- Keeps chips out of the gap between a tool post's body and the two jaws that swing round it, and turns with them. Heights are from the lathe's slide.
- It rests on a disc at height 45.2 and turns on a 27 mm spigot. A fixed dial lies above at 46.
- A 16.96 mm shaft, 41.5 mm behind the axis and undercut to 16.56 mm from height 44.9 to 46, carries it round; the shaft's 19.5 mm collar has its underside at 46. The shaft must float without loading the cover.
- Jaws: tops at 42, outer radius 38 mm, with a 13 mm radius round the shaft. Upstands of 36 mm radius reach 44, from 10 mm behind the axis to 5 mm ahead. Each jaw's 6.8 mm bar, 23 mm ahead of the axis and 30.4 mm to the side, rises to 48 and goes into the toolholder. Neither jaw may spread by 2 mm.
- The body is 55.6 mm across from height 42 to its top at 45, where its edge has a 0.3 mm chamfer. In front, a toolholder's teeth come in to 29.1 mm from the axis, and its M5 screw must reach the body 26 mm ahead.
- 3,000 a year, in coolant and chips.

Only 0.8 mm is free between the disc and the dial, so this is sheet: DC01, 0.6 mm thick, which leaves 0.2 mm to turn in. It is soft enough to press the edge down in one simple tool from a laser-cut blank. The holes are pierced after forming, so the pressing can't pull them out of place.

The outline follows the jaws at 38 mm radius and wraps the hinge. The edge hangs to 42.3, just clear of the jaw tops, and its inside at 37.4 mm stops the upstands after about 1.4 mm of spread. At the front the nose draws in to 28.8 mm, so the holder's teeth pass, and sloping shoulders leave room for the holder. Inside the nose, the bend's 1.2 mm radius clears the body's chamfer by only 0.08 mm, and the play on the spigot can take more than half of that. A pressing can't hold this, so the edge's outside radius must come down from 1.8 to 1.2 mm, which leaves 0.2 mm.

A 6 mm notch starting 23 mm from the axis lets the screw through. The spigot hole is 27.2 mm. The shaft hole is 18 mm, about 0.7 mm clear all round the shaft's undercut, so clamping forces bypass the sheet.

CAD program (FreeCAD, mm):

```python
"""Cover."""

import math
import FreeCAD as App
import Part
from FreeCAD import Vector

BODY_H = 45
ROOT_D = 58.2
SEAT_TOP = BODY_H + 0.2
SPIGOT_D = 27
HINGE_X, BOSS_R, SHELL_R = -41.5, 13, 38
UPPER_D = 17
COVER_T, COVER_Z0, COVER_EDGE_R = 0.6, 42.3, 1.8
COVER_TOP = SEAT_TOP + COVER_T
FRONT_R = ROOT_D / 2 - 0.3  # the holder's teeth pass the nose
SHOULDER_X, SHOULDER_Y, SHOULDER_ANGLE, CORNER_R = 14.5, 26, 20, 3.5
NOTCH_X, NOTCH_W = 23, 6  # the holder's M5 height screw lands here
COVER_PLAY = 0.2
SHAFT_HOLE = UPPER_D + 1  # wide, so that the hinge floats and the cover carries no clamping force


def outline_side(p):
    """The edges of one side of the outline, from the hinge boss to the front."""
    return [
        Part.LineSegment(p[0], p[1]).toShape(),
        Part.Arc(p[1], p[2], p[3]).toShape(),
        Part.Arc(p[3], p[4], p[5]).toShape(),
        Part.LineSegment(p[5], p[6]).toShape(),
        Part.Arc(p[6], p[7], p[8]).toShape(),
    ]


def cover_outline(inset):
    shell_r, boss_r, front_r = SHELL_R - inset, BOSS_R - inset, FRONT_R - inset

    # shell, hinge boss and the tangents between them
    a = math.acos((SHELL_R - BOSS_R) / HINGE_X)
    boss_end = Vector(HINGE_X + boss_r * math.cos(a), boss_r * math.sin(a), 0)
    shell_start = Vector(shell_r * math.cos(a), shell_r * math.sin(a), 0)

    # the shoulder line: its normal, its direction and its distance from the origin
    b = math.radians(SHOULDER_ANGLE)
    normal = Vector(math.cos(b), math.sin(b), 0)
    along = Vector(-math.sin(b), math.cos(b), 0)
    dist = SHOULDER_X * math.cos(b) + SHOULDER_Y * math.sin(b)

    # rounded corner between shell and shoulder
    outer = normal * (dist - CORNER_R) + along * math.sqrt((SHELL_R - CORNER_R) ** 2 - (dist - CORNER_R) ** 2)
    outer_dir = Vector(outer).normalize()
    outer_r = CORNER_R - inset

    # rounded corner between shoulder and front
    inner = normal * (dist + CORNER_R) + along * math.sqrt((FRONT_R + CORNER_R) ** 2 - (dist + CORNER_R) ** 2)
    inner_dir = Vector(inner).normalize()
    inner_r = CORNER_R + inset

    upper = [
        boss_end,
        shell_start,
        Vector(0, shell_r, 0),
        outer + outer_dir * outer_r,
        outer + (outer_dir + normal).normalize() * outer_r,
        outer + normal * outer_r,
        inner - normal * inner_r,
        inner - (inner_dir + normal).normalize() * inner_r,
        inner - inner_dir * inner_r,
    ]
    lower = [Vector(p.x, -p.y, 0) for p in upper]

    front = Part.Arc(lower[8], Vector(front_r, 0, 0), upper[8]).toShape()
    boss = Part.Arc(upper[0], Vector(HINGE_X - boss_r, 0, 0), lower[0]).toShape()
    return Part.Face(Part.Wire(outline_side(lower) + [front] + outline_side(upper)[::-1] + [boss]))


def cover_form(inset, z0=COVER_Z0):
    """The solid within the cover's outer skin (inset 0) or inner skin (inset COVER_T)."""
    top = COVER_TOP - inset
    form = cover_outline(inset).translated(Vector(0, 0, z0)).extrude(Vector(0, 0, top - z0))
    rim = [e for e in form.Edges if e.CenterOfMass.z > top - 0.01]
    return form.makeFillet(COVER_EDGE_R - inset, rim)


cover = cover_form(0).cut(cover_form(COVER_T))

height = COVER_TOP - COVER_Z0
spigot_hole = Part.makeCylinder((SPIGOT_D + COVER_PLAY) / 2, height, Vector(0, 0, COVER_Z0))
shaft_hole = Part.makeCylinder(SHAFT_HOLE / 2, height, Vector(HINGE_X, 0, COVER_Z0))

r = NOTCH_W / 2
notch_end = Part.Arc(
    Vector(NOTCH_X + r, r, COVER_Z0),
    Vector(NOTCH_X, 0, COVER_Z0),
    Vector(NOTCH_X + r, -r, COVER_Z0),
).toShape()
notch_sides = Part.makePolygon([
    Vector(NOTCH_X + r, -r, COVER_Z0),
    Vector(NOTCH_X + FRONT_R, -r, COVER_Z0),
    Vector(NOTCH_X + FRONT_R, r, COVER_Z0),
    Vector(NOTCH_X + r, r, COVER_Z0),
])
notch = Part.Face(Part.Wire([notch_end] + notch_sides.Edges)).extrude(Vector(0, 0, height))

result = cover.cut(spigot_hole).cut(shaft_hole).cut(notch)
Part.show(result)
```
